Each end of a gas analyzer's filament needs a post that feeds it up to 3 A and helps to hold the electrode round it, in high vacuum and at 200 °C bakes; a probe has two, so 600 are needed a year. Heights are from the top of the alumina disc on which the post stands for good: a 2 mm copper wire comes up through a 2.8 mm hole and ends at 5 mm, where it must be released with a hand tool from the side, and the filament's foil tab, with a 4.7 mm hole, lies at the same height. At 15 mm a 5 mm ceramic bush with a 3 mm spigot, 0.5 mm long, sits on top under an M1.6 screw that enters up to 5.7 mm, and the electrode's wall passes 4.2 mm from the post's axis.

Alumina sets the material: Kovar grows nearly as it does, so a brazed joint survives the bakes, and the foil tab can be welded to it. The post is turned from 6.35 mm bar, which leaves 1 mm to the electrode's wall.

- **Foot:** a 2.1 mm socket, 6 mm deep, with a mouth that opens to 5.2 mm. The wire can stand 0.4 mm off centre in its 2.8 mm hole, and the cone guides it in. Only the rim round the mouth is brazed, 1.55 mm away from the bore.
- **Clamp:** an M2 thread from the side at 3.2 mm, above the cone and below the wire's end.
- **Shoulder:** at 5 mm the post narrows to 4.5 mm. The tab drops over the shank and is welded on the 0.9 mm wide ledge.
- **Top:** a seat 3.2 mm wide and 0.7 mm deep for the bush's spigot, then M1.6 thread down to 6.3 mm, so the screw can't bottom.

The model, in OpenSCAD:

```openscad
// Filament post. Brazed on the thin rim round its socket. The filament's tab is welded on the shoulder; the top takes a screw of the electrode round it.

$fn = 96;
eps = 0.01;

M1_6_d = 1.6;
M1_6_pitch = 0.35;
M2_d = 2;
COUPLING_BORE = 2.1;
BUSH_HOLE = 3.2;
BUSH_SEAT = 0.7;

// Filament post
d = 4.5;
h = 15;
base = 6.35;
shoulder = 5;
mouth = 5.2;
socket = 6;
screw = 3.2;
tap = 6.3;

// A place off the axis, with its z pointing outward.
module radial(r, angle, z)
    rotate([0, 0, angle]) translate([r, 0, z]) rotate([0, 90, 0]) children();

// A hole down the z of its place.
module hole(d, depth)
    translate([0, 0, -depth]) cylinder(h = depth + eps, d = d);

function core_depth(pitch, depth) = depth + 2 * pitch;

// A blind thread, with the core hole running on under it.
module tapped(d, pitch, depth) {
    hole(d, depth);
    hole(d - pitch, core_depth(pitch, depth));
}

// The wire's socket, with a 90 degree mouth at the bottom.
module coupling_socket() {
    translate([0, 0, -eps]) {
        cylinder(h = socket + eps, d = COUPLING_BORE);
        cylinder(h = mouth / 2 + eps, r1 = mouth / 2 + eps, r2 = 0);
    }
}

difference() {
    union() {
        cylinder(h = shoulder, d = base);
        cylinder(h = h, d = d);
    }
    coupling_socket();
    radial(base / 2, 0, screw) hole(M2_d, base / 2);
    translate([0, 0, h]) {
        hole(BUSH_HOLE, BUSH_SEAT);
        tapped(M1_6_d, M1_6_pitch, tap);
    }
}
```
